- Task: keep gas and acid in where a battery post passes through the lid, while the post slowly rises 10.5 mm over 15 years.
- Datum: lid's top face, z = 0.
- Well in the lid: 50 mm across at its floor, z = -23, widening upwards by 0.5° a side; a ring closes it at z = -0.7.
- Post: 32.3 mm across at z = -21.7, tapering to 31.6 mm at z = -11.2.
- Metal sleeve, fixed to the post and rising with it: 41.5 mm outside from z = -20.2 to -11.2, bore 35.2 mm at its foot and 34.6 mm at the top, where it ends under an inward ledge with a 0.8 mm radius in the corner, and with two shallow grooves round the outside. The seal travels with it.
- The sleeve is pushed down over the post from above.
- Pressure up to 23 kPa; sulphuric acid; -20 to +50 °C.
- Yearly need: 40,000.

There are two leak paths, one along the post and one along the well, and only the outer one slides. EPDM stands the acid and keeps its spring. It is vulcanised straight onto the sleeve, whose grooves key it.

Outside, two round beads reach 51.8 mm, 0.9 mm over the well's radius at its floor. Two of them, 5.5 mm apart, keep the seal upright and give a second barrier. Since the well widens, the upper bead's squeeze falls to about 0.7 mm at full rise. Inside, a thin liner is 0.4 mm tighter than the post all round, about 21% of its thickness.

The seal is 10.5 mm high, so it starts 1.3 mm above the well's floor and just reaches the ring after its travel. A 1.5 mm sole covers the sleeve's foot. The mould parts between the beads; the waist there is nearly full, so each half strips over only 1 mm.

CAD program (CadQuery, mm):

```python
"""Post seal. Its liner grips the post, and two beads slide in the lid's well; drawn unsqueezed."""

from math import radians, tan
import cadquery as cq

WELL_D = 50
RING_SEAT = -0.7
POST_D, POST_STEP, CAST_DRAFT = 28, 1.2, 2  # the post at its top, and the shoulder that seats the sleeve
SLEEVE_D, SLEEVE_BORE, WELD_ROOT = 41.5, 35.2, 6
GROWTH = 10.5  # the post rises so far as the positive plates grow by 3%
SEAL_H, SEAL_SOLE, SEAL_BEAD_R, SEAL_BEAD_PITCH = 10.5, 1.5, 1.8, 5.5
SEAL_SQUEEZE, LINER_SQUEEZE = 0.9, 0.4  # 15 to 21%
SEAL_TOP = RING_SEAT - GROWTH
SEAL_WAIST, SEAL_FOOT = SEAL_TOP - SEAL_H / 2, SEAL_TOP - SEAL_H
SLEEVE_FOOT = SEAL_FOOT + SEAL_SOLE


def row(count, pitch):
    return [(i - (count - 1) / 2) * pitch for i in range(count)]


def lean(height):
    return height * tan(radians(CAST_DRAFT))


def section(*points):
    """Round feature, from the (radius, height) corners of its half section."""
    return cq.Workplane("XZ").polyline(points).close().revolve(360, (0, 0, 0), (0, 1, 0))


def torus(major_r, minor_r, z):
    return cq.Workplane(obj=cq.Solid.makeTorus(major_r, minor_r, cq.Vector(0, 0, z), cq.Vector(0, 0, 1)))


def post_r(z):
    """Radius of the tapered post under its shoulder, z above the lid's top face."""
    return POST_D / 2 + POST_STEP + lean(WELD_ROOT - z)


def make_post_sleeve():
    """The part of the sleeve that the rubber surrounds."""
    sleeve = section((SLEEVE_BORE / 2, SLEEVE_FOOT), (SLEEVE_D / 2, SLEEVE_FOOT), (SLEEVE_D / 2, SEAL_TOP),
                     (SLEEVE_BORE / 2 - lean(SEAL_TOP - SLEEVE_FOOT), SEAL_TOP))
    # Grooves key the rubber and lengthen the acid's path
    for z in row(2, 3.5):
        sleeve = sleeve.cut(torus(SLEEVE_D / 2 + 0.4, 1.2, (SLEEVE_FOOT + SEAL_TOP) / 2 + z))
    return sleeve


end, waist = WELL_D / 2 - 1, WELL_D / 2 - 0.1  # a full waist lets the mould strip over the beads
seal = section((post_r(SEAL_FOOT) - LINER_SQUEEZE, SEAL_FOOT), (end, SEAL_FOOT), (waist, SEAL_WAIST - SEAL_BEAD_PITCH / 2),
               (waist, SEAL_WAIST + SEAL_BEAD_PITCH / 2), (end, SEAL_TOP), (post_r(SEAL_TOP) - LINER_SQUEEZE, SEAL_TOP))
for z in row(2, SEAL_BEAD_PITCH):
    seal = seal.union(torus(WELL_D / 2 + SEAL_SQUEEZE - SEAL_BEAD_R, SEAL_BEAD_R, SEAL_WAIST + z))
seal = seal.cut(make_post_sleeve())

# The liner's outer top edge
result = seal.faces(">Z").edges(cq.selectors.RadiusNthSelector(1)).fillet(0.8)
```
